- The neck of a small webcam, which the user aims by hand and which then stays by friction.
- Datum: the centre of the ball joint; z up, towards the webcam.
- Socket below: a spherical seat 8 mm across, whose mouth is 6.5 mm wide. A rubber pad presses the ball up into it.
- Webcam above: a barrel 24.4 mm across, with its axis at z = 18 mm and a wall 1.5 mm thick. It is split lengthwise, and its halves close round the neck from front and rear.
- Movement: 25° forward and back, 10° sideways. The webcam must not turn on the neck.
- Load: about 4 N at the barrel's axis, when the head's servo stalls against something.
- One per camera, 3,000 a year.

Friction, a hard smooth ball and a thin neck point to polycarbonate, moulded in one piece.

The neck is 3.8 mm thick. It leaves the ball 28° from the axis and the socket's mouth lies at 54°, which allows the 25° asked. From about 21° the 0.6 mm fillet at the neck's root rubs on the mouth, but by less than 0.1 mm, which the pad gives. The stalled servo bends the neck with 4 N x 14 mm = 56 N mm, on 5.4 mm³: about 10 MPa, which is easy for this plastic.

Above the neck, two 5.6 mm collars stand 1.9 mm apart and take the barrel's wall between them. A square, 5.2 mm across its corners, joins them. The barrel's halves close on it and can't turn. Two of its corners lie in the plane where the halves meet, so each half needs only an open V.

The mould parts along the stud's axis. A 3 mm core from below hollows the ball, which would otherwise sink and lose its roundness.

The model, in build123d:

```python
"""Ball stud."""

import math
from build123d import *

ROOT_R = 0.6
BALL_D = 8
STEM_D = 3.8
STEM_COLLAR = 5.6
STEM_KEY = 5.2
BALL_CORE = 3
WEBCAM_Z = 18
SHELL_R = 12.2
SHELL_WALL = 1.5
UP = (Align.CENTER, Align.CENTER, Align.MIN)
CUT = Mode.SUBTRACT


def polar(r, angle):
    return r * math.cos(math.radians(angle)), r * math.sin(math.radians(angle))


def rod(d, start, end, mode=Mode.ADD, taper=0):
    """A round bar from start to end; taper is what its radius loses on the way."""
    way = Vector(end) - Vector(start)
    with Locations(Plane(start, z_dir=way).location):
        if taper:
            Cone(d / 2, d / 2 - taper, way.length, align=UP, mode=mode)
        else:
            Cylinder(d / 2, way.length, align=UP, mode=mode)


def outline(plane, points, radius=0):
    with BuildSketch(plane) as sketch:
        Polygon(*points, align=None)
        if radius:
            fillet(sketch.vertices(), radius)
    return sketch.sketch


def corners(sketch, *points):
    return [min(sketch.vertices(), key=lambda v: math.dist((v.X, v.Y), point)) for point in points]


def stud_collars():
    """The heights between which the shells' wall lies; the ball's centre is the origin."""
    return WEBCAM_Z - SHELL_R, WEBCAM_Z - math.sqrt((SHELL_R - SHELL_WALL) ** 2 - (STEM_COLLAR / 2) ** 2)


def stem_key(z, across):
    return outline(Plane.XY.offset(z), [polar(across / 2, 90 * k) for k in range(4)])


neck, collar, (seat, head) = STEM_D / 2, STEM_COLLAR / 2, stud_collars()
root = (neck, math.sqrt((BALL_D / 2) ** 2 - neck ** 2))
with BuildPart() as stud:
    with BuildSketch(Plane.XZ) as section:
        with BuildLine():
            ThreePointArc((0, -BALL_D / 2), (BALL_D / 2, 0), root)
            Polyline(root, (neck, seat - 1.1), (collar, seat - 0.7), (collar, seat), (0, seat), (0, -BALL_D / 2))
        make_face()
        fillet(corners(section, root), ROOT_R)
    revolve(axis=Axis.Z)
    extrude(stem_key(seat, STEM_KEY), head - seat)
    rod(STEM_COLLAR, (0, 0, head), (0, 0, head + 1))
    rod(STEM_COLLAR, (0, 0, head + 1), (0, 0, head + 1.3), taper=1)
    rod(BALL_CORE, (0, 0, -BALL_D / 2), (0, 0, 1.8), CUT, 0.3)

result = stud.part
```
